Design the first link of a robot's finger, used for all four fingers of both hands: eight per robot, 80 a year. Datum is the knuckle's axis, x toward the back of the hand, z toward the wrist.

The link turns by 90 degrees on a 3 mm steel pin in a palm gap 11.6 mm wide. A linear actuator's rod, 3 mm thick, pushes with up to 100 N on a 2 mm pin at x 5.5, z 5.5. The fingertip hinges at z −50 on another 3 mm pin, and its tongue is 10 mm wide. A coupling link, 3 mm thick and up to 5.2 mm wide, runs from a palm pin at x −5.3, z 5.3 to the tip's pin at x 5.3, z −44.7, so it crosses the finger from front to back. Neighbouring fingers stand 20 mm apart. It should feel like a finger, and it works indoors.

A lever, a fork and a crossing slot in one small rounded body would take many milling set-ups. In sintered PA12 they cost nothing extra, and a batch of 80 needs no mould. The black dye goes into the surface, so there is no paint to wear off.

The body is 17 mm wide, which leaves 3 mm to the next finger. At the knuckle it narrows to an 11 mm hub with a lever for the rod's pin. A 3.6 mm slot down the middle takes both the rod and the coupling link. It opens toward the palm, and lower down toward the back too, where the link comes out. The lower end is a fork with a 10.6 mm gap and cheeks of 3.2 mm.

The actuator's 100 N bears on two 3.7 mm walls, of which a 2 mm pin, 10 mm long, fills 3.2 mm each: 100 / (2 × 2 × 3.2) = 7.8 MPa, which nylon carries. Sintered holes are too rough for pins, so all are drilled and reamed: 3.1 mm where the finger turns, and to size where a pin is pressed in.

The part in FreeCAD (millimetres):

```python
"""Finger base."""

import FreeCAD as App
import Part
from FreeCAD import Vector

PROXIMAL = 50
FINGER_W = 17
KNUCKLE_W = 11
TONGUE_W = 10
FINGER_SLOT = 3.6
ROD_X = 5.5
KNUCKLE_PIN = 3
LINK_PIN = 2
PRINT_PLAY = 0.3
HINGE_PLAY = 0.1
Y = Vector(0, 1, 0)


def rod(at, way, d, length):
    return Part.makeCylinder(d / 2, length, at, way)


def block(x, y, z):
    """A box between two values on each axis."""
    return Part.makeBox(x[1] - x[0], y[1] - y[0], z[1] - z[0], Vector(x[0], y[0], z[0]))


def both(v):
    return -v, v


def outline(points):
    """A closed polygon in the XZ plane."""
    corners = [Vector(x, 0, z) for x, z in points]
    return Part.makePolygon(corners + corners[:1])


def prism(wire, width):
    """A profile in the XZ plane, extruded to half the width on each side."""
    return Part.Face(wire.translated(Y * (-width / 2))).extrude(Y * width)


def knuckle():
    """Hub and lever by which an actuator's rod bends a finger or thumb."""
    way = Vector(1, 0, 1).normalize()
    tip = way * 8
    side = Y.cross(way) * 3.2
    sides = Part.makePolygon([tip + side, side, side * -1, tip - side])
    end = Part.Arc(tip - side, tip + way * 3.2, tip + side).toShape()
    lever = prism(Part.Wire(sides.Edges + [end]), KNUCKLE_W)

    hub = rod(Vector(0, -KNUCKLE_W / 2, 0), Y, 2 * 4.2, KNUCKLE_W)
    foot = prism(outline([(-3.6, 0), (-3.6, -8), (-8, -14), (8, -14), (8, 4)]), KNUCKLE_W)
    hub = hub.multiFuse([lever, foot]).removeSplitter()
    hub = hub.cut(rod(Vector(ROD_X, -KNUCKLE_W, ROD_X), Y, LINK_PIN, 2 * KNUCKLE_W))
    return hub.cut(rod(Vector(0, -KNUCKLE_W, 0), Y, KNUCKLE_PIN + HINGE_PLAY, 2 * KNUCKLE_W))


def make_finger_base():
    finger = prism(outline([(-8, -13), (8, -13), (8.5, -26), (6.5, -PROXIMAL + 6), (6.5, -PROXIMAL - 6.5), (-6.5, -PROXIMAL - 6.5), (-6.5, -PROXIMAL + 8), (-8, -PROXIMAL + 14)]), FINGER_W)
    # round the two corners of the fingertip end
    corners = [e for e in finger.Edges if e.CenterOfMass.z < -PROXIMAL - 6.4 and abs(e.CenterOfMass.x) > 6]
    finger = finger.makeFillet(6, corners)

    envelope = block(both(17.2 / 2), both((FINGER_W + 0.2) / 2), (-2 * PROXIMAL, 0))
    upright = [e for e in envelope.Edges if abs(e.CenterOfMass.z + PROXIMAL) < 0.01]
    finger = finger.common(envelope.makeFillet(4, upright))

    finger = finger.fuse(knuckle()).removeSplitter()
    finger = finger.cut(block(both(12), both(FINGER_SLOT / 2), (-15, 12)))
    finger = finger.cut(block((-12, 5.5), both(FINGER_SLOT / 2), (-PROXIMAL, 0)))  # the link runs in this slot
    finger = finger.cut(block((0, 12), both(FINGER_SLOT / 2), (-PROXIMAL, -32)))
    finger = finger.cut(block(both(12), both(TONGUE_W / 2 + PRINT_PLAY), (-PROXIMAL - 8, -PROXIMAL + 11.5)))
    finger = finger.cut(rod(Vector(0, -FINGER_W, -PROXIMAL), Y, KNUCKLE_PIN, 2 * FINGER_W))
    return finger.removeSplitter()


result = make_finger_base()
Part.show(result)
```
